Please design the service door in the back of a desk robot's torso. It carries the driver board. Heights are from the torso's lower rim, depths from its axis.

The opening is 72.6 mm wide, from a sill at 35.7 mm to 126.3 mm. From 27 mm depth outward the sill slopes down, 4 mm in 7 mm. The inside is at 20 mm depth, and the outside is crowned to 32 mm. Two M3 x 16 screws point inward at 40 mm high, 24 mm deep, their tips 30.5 mm from the centre; round bosses there stand 1.5 mm into the opening. The door must swing out 80° about them. It shuts against a tab at the top, 14 x 8.3 mm, and a lug at each side, 4.3 x 8 mm at 77 mm high, all from 20 to 27 mm deep. The tab has a pilot for one M2 x 8 screw at 122 mm.

The board is 65 x 30 x 1.6 mm, with holes on 58 x 23 mm, centred at 96 mm high, its back at 16 mm depth. A dimple above the opening bares the top edge to a fingertip. 50 a year.

Swinging about screws that lie inside the outline decides the lower edge. It is a round knuckle of 4 mm radius on the pivot line, with a 45° bevel above it that clears the sill as the door opens. Each pivot screw reaches 4 mm into a 3.2 mm bore, and the lower corners are cut back 1.5 mm for the bosses.

The rest is a slab 72 mm wide and up to 12 mm thick, which follows the torso's crown. Recesses with 0.3 mm of play receive the tab and the lugs. Over the tab 2 mm of wall remains under the M2 screw's head, so 6 mm of the screw reaches into the tab. A nick 12 mm wide in the top edge, behind a lip, gives a fingernail something to pull.

Four posts, Ø5.5 x 4 mm, hold the board clear of the door for its soldered pins.

The door is printed in PETG standing on one side edge, which keeps the crown smooth. The pivot bores are then drilled in line.

CAD program (build123d, mm):

```python
"""Door."""

import math
from build123d import *

SLIP, SEAM = 0.2, 0.3
M3_PILOT = 2.5
M2_PILOT = 1.6
M2_CLEAR = 2.3
M2_BORE = 4.6
LONG = 16
BOARD_SCREW = 6
DISC_D = 56
TORSO_W, TORSO_H, TORSO_CROWN, TORSO_EDGE = 92, 136, 32, 6
COLLAR_D = 63
COLLAR_H = 11
COLLAR_CREASE = (36, 56)  # the torso's corners run out between these angles
TORSO_ROWS = [(15, 36, 31.8, 24.5, 26.5, 20), (20, 41.5, 32, 30, 28.6, 14), (25, 44.5, 32, 36.5, 28.8, 10),
              (30, 45.6, 32, 42.5, 28.2, 8), (35, 45.9, 32, 45.3, 27.9, 7), (39, TORSO_W / 2, TORSO_CROWN, TORSO_W / 2, 27.8, 6.5)]
PANEL_Y = 20
SIDE_SCREW_Y = 24
SIDE_SCREW_Z = 77
DOOR_W = 72
DOOR_TOP = 126
HINGE_Z = 40
KNUCKLE_R = 4
HINGE_BOSS, HINGE_BORE = 1.5, 3.2
CATCH_Z = 122
CATCH_SEAT = 29
STOP_T, CATCH_TAB_W, CATCH_TAB_H, STILE_LUG_W, STILE_LUG_H = 7, 14, 8, 4, 8  # what the door shuts against
NICK_W, NICK_DEPTH, NICK_LIP = 12, 1.5, 1.5  # for a nail, in the door's top edge
BOARD_T = 1.6
BOARD_HOLES = (58, 23)
BOARD_Z, STANDOFF_D, STANDOFF_H = 96, 5.5, 4
LOW = (Align.CENTER, Align.CENTER, Align.MIN)
HIGH = (Align.CENTER, Align.CENTER, Align.MAX)
SIDES = (-1, 1)


def seat(point, out):
    """Where a screw's head bears; z points out of the work."""
    return Plane(origin=point, z_dir=out).location


def block(xs, ys, zs, mode=Mode.ADD):
    with Locations((min(xs), min(ys), min(zs))):
        Box(*(abs(b - a) for a, b in (xs, ys, zs)), align=Align.MIN, mode=mode)


def span(width):
    return -width / 2, width / 2


def bore(seats, d, depth, above=0):
    with Locations(*[s * Pos(0, 0, above) for s in seats]):
        Cylinder(d / 2, depth + above, align=HIGH, mode=Mode.SUBTRACT)


def pilot(seats, screw, d=M3_PILOT):
    bore(seats, d, screw + 1.5)


BOARD = Pos(0, PANEL_Y - STANDOFF_H, BOARD_Z) * Rot(90, 0, 0)
PROUD = 0.5  # the side screws stand a little out of their countersinks
HINGE_SEATS = {s: seat((s * (TORSO_W / 2 + PROUD), SIDE_SCREW_Y, HINGE_Z), (s, 0, 0)) for s in SIDES}
CATCH_SEAT_AT = seat((0, CATCH_SEAT, CATCH_Z), (0, 1, 0))
BOARD_SEATS = [BOARD * Pos(x * BOARD_HOLES[0] / 2, y * BOARD_HOLES[1] / 2, BOARD_T) for x in SIDES for y in SIDES]


def torso_section(z, a, b, x, y, corner):
    with BuildSketch(Plane.XY.offset(z)) as section:
        with BuildLine():
            for s in SIDES:
                ThreePointArc((-x, s * y), (0, s * b), (x, s * y))
                Line((s * x, -y), (s * x, y)) if a == x else ThreePointArc((s * x, -y), (s * a, 0), (s * x, y))
        make_face()
        fillet(section.vertices(), corner)
    return section.sketch


def torso_skin():
    """The whole torso: a round collar, a taper lofted from it, and a crowned box with a rounded top."""
    on = lambda degrees: (COLLAR_D / 2 * math.cos(math.radians(degrees)), COLLAR_D / 2 * math.sin(math.radians(degrees)), COLLAR_H)
    first, last = COLLAR_CREASE
    marks = [-first, first, last, 180 - last, 180 - first, 180 + first, 180 + last, 360 - last, 360 - first]
    rings = [[Edge.make_three_point_arc(on(a), on((a + b) / 2), on(b)) for a, b in zip(marks, marks[1:])]]
    sections = [torso_section(*row) for row in TORSO_ROWS]
    for section in sections:
        arcs = sorted(section.edges(), key=lambda e: (math.atan2((e @ 0.5).Y, (e @ 0.5).X) + 0.1) % math.tau)
        ends = [sorted((e @ 0, e @ 1), key=lambda p: (e @ 0.5).cross(p).Z) for e in arcs]
        rings.append([Edge.make_spline([p, e @ 0.5, q]) if e.geom_type == GeomType.LINE else Edge.make_three_point_arc(p, e @ 0.5, q) for e, (p, q) in zip(arcs, ends)])
    with BuildPart() as chest:
        extrude(sections[-1], amount=TORSO_H - TORSO_ROWS[-1][0], dir=(0, 0, 1))
        fillet(chest.edges().group_by(Axis.Z)[-1], TORSO_EDGE)
    with BuildPart() as skin:
        add(Solid.make_loft([Wire(ring) for ring in rings]))
        extrude(Face(Wire(rings[0])), amount=COLLAR_H, dir=(0, 0, -1))
        add(chest.part)
        bore([Pos(0, 0, COLLAR_H)], DISC_D + 2 * SLIP, COLLAR_H)
        Cone(DISC_D / 2 + SLIP + 0.5, DISC_D / 2 + SLIP, 0.5, align=LOW, mode=Mode.SUBTRACT)
    return skin.part


def door_stops(play, mode):
    """The tab for the door's screw, and a lug on each stile that takes a side screw."""
    deep = (PANEL_Y, PANEL_Y + STOP_T)
    block(span(CATCH_TAB_W + 2 * play), deep, (DOOR_TOP - CATCH_TAB_H - play, DOOR_TOP + SEAM), mode)
    for s in SIDES:
        block((s * (DOOR_W / 2 - STILE_LUG_W - play), s * (DOOR_W / 2 + SEAM)), deep, [SIDE_SCREW_Z + v for v in span(STILE_LUG_H + 2 * play)], mode)


out = TORSO_CROWN + 2
corner = KNUCKLE_R * math.sqrt(0.5)
with BuildPart() as part:
    with BuildSketch(Plane.YZ):  # a round knuckle, and a bevel above it that clears the sill
        with Locations((SIDE_SCREW_Y, HINGE_Z)):
            Circle(KNUCKLE_R)
        Polygon((PANEL_Y, HINGE_Z), (SIDE_SCREW_Y + corner, HINGE_Z + corner), (out, HINGE_Z + out - SIDE_SCREW_Y), (out, DOOR_TOP), (PANEL_Y, DOOR_TOP), align=None)
    extrude(amount=DOOR_W / 2, both=True)
    add(torso_skin(), mode=Mode.INTERSECT)
    door_stops(SEAM, Mode.SUBTRACT)
    bore([CATCH_SEAT_AT], M2_CLEAR, CATCH_SEAT - PANEL_Y)
    bore([CATCH_SEAT_AT], M2_BORE, 0, above=5)
    with BuildSketch(Plane.YZ):  # the nick slopes inward behind a lip, and opens into the recess for the tab
        root = PANEL_Y + STOP_T
        Polygon((root, DOOR_TOP), (root, DOOR_TOP - NICK_DEPTH), (TORSO_CROWN - NICK_LIP, DOOR_TOP), align=None)
    extrude(amount=NICK_W / 2, both=True, mode=Mode.SUBTRACT)
    for s in SIDES:
        block((s * (DOOR_W / 2 - HINGE_BOSS), s * DOOR_W), (0, out), (0, HINGE_Z + KNUCKLE_R), Mode.SUBTRACT)
    bore(HINGE_SEATS.values(), HINGE_BORE, LONG + 1.5)
    with Locations(*[s * Pos(0, 0, -BOARD_T) for s in BOARD_SEATS]):  # posts for the board
        Cylinder(STANDOFF_D / 2, STANDOFF_H, align=HIGH)
    pilot(BOARD_SEATS, BOARD_SCREW, M2_PILOT)

result = part.part
```
